Rain must not pass between a cabinet door and the die-cast dish of its handle (IP65, -25 to +70 °C). The dish has a recess for the seal, 1.3 mm deep, 56.4 mm wide and 161.4 mm long with 3 mm corners, and its rim closes down onto the sheet round it. Heights count from the dish's foot, 1.8 mm below the recess: the door has a window 52 mm wide and 45 mm high centred at 36 mm, and the dish's bearing, 28.5 mm wide and 24.4 mm high, passes through at 137.5 mm, with two 12 mm pads at 98.5 and 112.5 mm that must touch the sheet. Round the bearing's upper side the recess's floor is hollowed out, up to 161.9 mm. 20,000 a year are needed.

The recess fixes the squeeze, so only the thickness is free. Closed-cell foam 2 mm thick is pressed to 1.3 mm, which is 35%. The dish's rim then takes the clamping force, so the foam cannot be crushed by overtightening.

The outline is 0.2 mm smaller than the recess on each side, and the foam is stuck in place.

One opening, 29.5 × 59 mm, goes round the bearing and both pads. Separate holes would leave less than 2 mm of foam between the pads. The lower opening matches the door's window and leaves strips 2 mm wide at the sides. The narrowest place in the seal is the top edge: the foam ends at 163 mm and the dish's hollow at 161.9 mm, so only 1.1 mm of foam is pressed there. The hollow must end at 161 mm instead, which gives 2 mm as at the sides, before the dish's die is made.

A flat part with plain openings can be cut on a steel-rule die, which is a cheap tool.

The model, in OpenSCAD:

```openscad
// Gasket.

$fn = 96;

LENGTH = 165;
CORNER = 5;
COVER_Y = 30;
SHAFT_Y = 137.5;
REBATE_W = 56.4;
REBATE_L = 161.4;
ROOM_W = 52;
LUG_R = 14;
PLATE_BORE = 2 * LUG_R + 1.5;
GASKET_T = 2;
GASKET_WINDOWS = [[SHAFT_Y - 16.5, PLATE_BORE, 59], [COVER_Y + 6, ROOM_W, 45]]; // middle, width, length

module rounded_rect(width, length, r) {
    offset(r = r)
        square([width - 2 * r, length - 2 * r], center = true);
}

module gasket() {
    linear_extrude(GASKET_T)
        difference() {
            translate([0, LENGTH / 2])
                rounded_rect(REBATE_W - 0.4, REBATE_L - 0.4, CORNER - 2);
            for (window = GASKET_WINDOWS)
                translate([0, window[0]])
                    rounded_rect(window[1], window[2], 1);
        }
}

gasket();
```
